Two potted power converters sit on top of this part and give it 77 W each. Take the middle of its footprint as datum, with x along the air flow. The converters' centres are at x = ±44 mm; each has a base 84 mm long and 112 mm wide, with M3 screws 34 mm either side of its centre in x and at y = ±52. Below is a 1 mm sheet floor with M4 clearance holes at x = ±60, y = ±52. The converters take 800 V, so the floor is earthed, and bare where this part stands, to earth it too. Posts limit the length to 184 mm, and the height may reach 50 mm. Fans draw about 65 m³/h of salty outside air through it. The converters' bases may run 45 K above the air. We need 80 a year.

The task is to get 154 W into the air and carry the converters. A constant section suits both, so I extrude it in 6063-T6 and saw it to 176 mm. Milling the fins from solid would cut away most of the block 80 times a year.

The section is 112 mm wide and 42 mm high. Nine fins, 1.2 mm thick and 33 mm deep, hang from a 3 mm base with 8.5 mm gaps, which a die can hold. With the base between them they offer about 0.12 m². At an estimated 40 W/m²K they run 154 / (40 x 0.12) = 32 K above the air between them. That air, 0.018 m³/s, itself warms by 154 / (0.018 x 1.2 x 1005) = 7 K on its way, so the outlet end reaches 39 K above the outside air. This leaves 6 K for the joint under the converters, which needs thermal paste. All this is to be tested.

A rib at each side stands on the floor. It is 8 mm thick at top and bottom, where the M3 and M4 threads go, and 2.5 mm between to save mass. The fins end 6 mm above the floor. Black anodising protects it from salt. It also insulates, so the ribs' undersides are masked and stay bare, to earth the sink through the floor.

CAD program (CadQuery, mm):

```python
"""Heat sink."""

import cadquery as cq

PITCH = {2.5: 0.45, 3: 0.5, 4: 0.7, 5: 0.8, 6: 1, 8: 1.25, 10: 1.5}
SINK_L = 176
SINK_W = 112
SINK_H = 42
SINK_BASE, SINK_RIB, SINK_BOSS, SINK_FIN, SINK_FINS = 3, 8, 14, 1.2, 9
SINK_EDGE = (SINK_W - SINK_RIB) / 2
SINK_FEET = [(x, y) for x in (-60, 60) for y in (-SINK_EDGE, SINK_EDGE)]
MODULE_X = 44
MODULE_SCREWS = [(x, y) for x in (-34, 34) for y in (-SINK_EDGE, SINK_EDGE)]


def tapped(m, depth):
    """Blind tapped holes: the drill runs three pitches deeper than the thread."""
    core, floor = (m - PITCH[m]) / 2, depth + 3 * PITCH[m]
    return (
        cq.Workplane("XZ")
        .polyline([(0, 0), (m / 2, 0), (m / 2, -depth), (core, -depth), (core, -floor), (0, -floor - 0.36 * core)])
        .close()
        .revolve(360, (0, 0, 0), (0, 1, 0))
    )


def sink_section():
    """Fins hang from the base between two ribs, on which the sink stands."""
    inner, under = SINK_W / 2 - SINK_RIB, SINK_H - SINK_BASE
    pitch = (2 * inner + SINK_FIN) / (SINK_FINS + 1)
    fins = [(-inner - SINK_FIN / 2 + pitch * (k + 1) + s * SINK_FIN / 2, z) for k in range(SINK_FINS) for s, z in ((-1, under), (-1, 6), (1, 6), (1, under))]
    o, web = SINK_W / 2, SINK_W / 2 - 2.5
    rib = [(inner, under), (inner, SINK_H - SINK_BOSS), (web, SINK_H - SINK_BOSS), (web, SINK_BOSS), (inner, SINK_BOSS), (inner, 0), (o, 0), (o, SINK_H)]
    return fins + rib + [(-y, z) for y, z in rib[::-1]]


part = cq.Workplane("YZ").polyline(sink_section()).close().extrude(SINK_L / 2, both=True)

foot_hole = tapped(4, 10).rotate((0, 0, 0), (1, 0, 0), 180)
for x, y in SINK_FEET:
    part = part.cut(foot_hole.translate((x, y, 0)))

module_hole = tapped(3, 10)
for x, y in [(x + s * MODULE_X, y) for s in (-1, 1) for x, y in MODULE_SCREWS]:
    part = part.cut(module_hole.translate((x, y, SINK_H)))

result = part
```
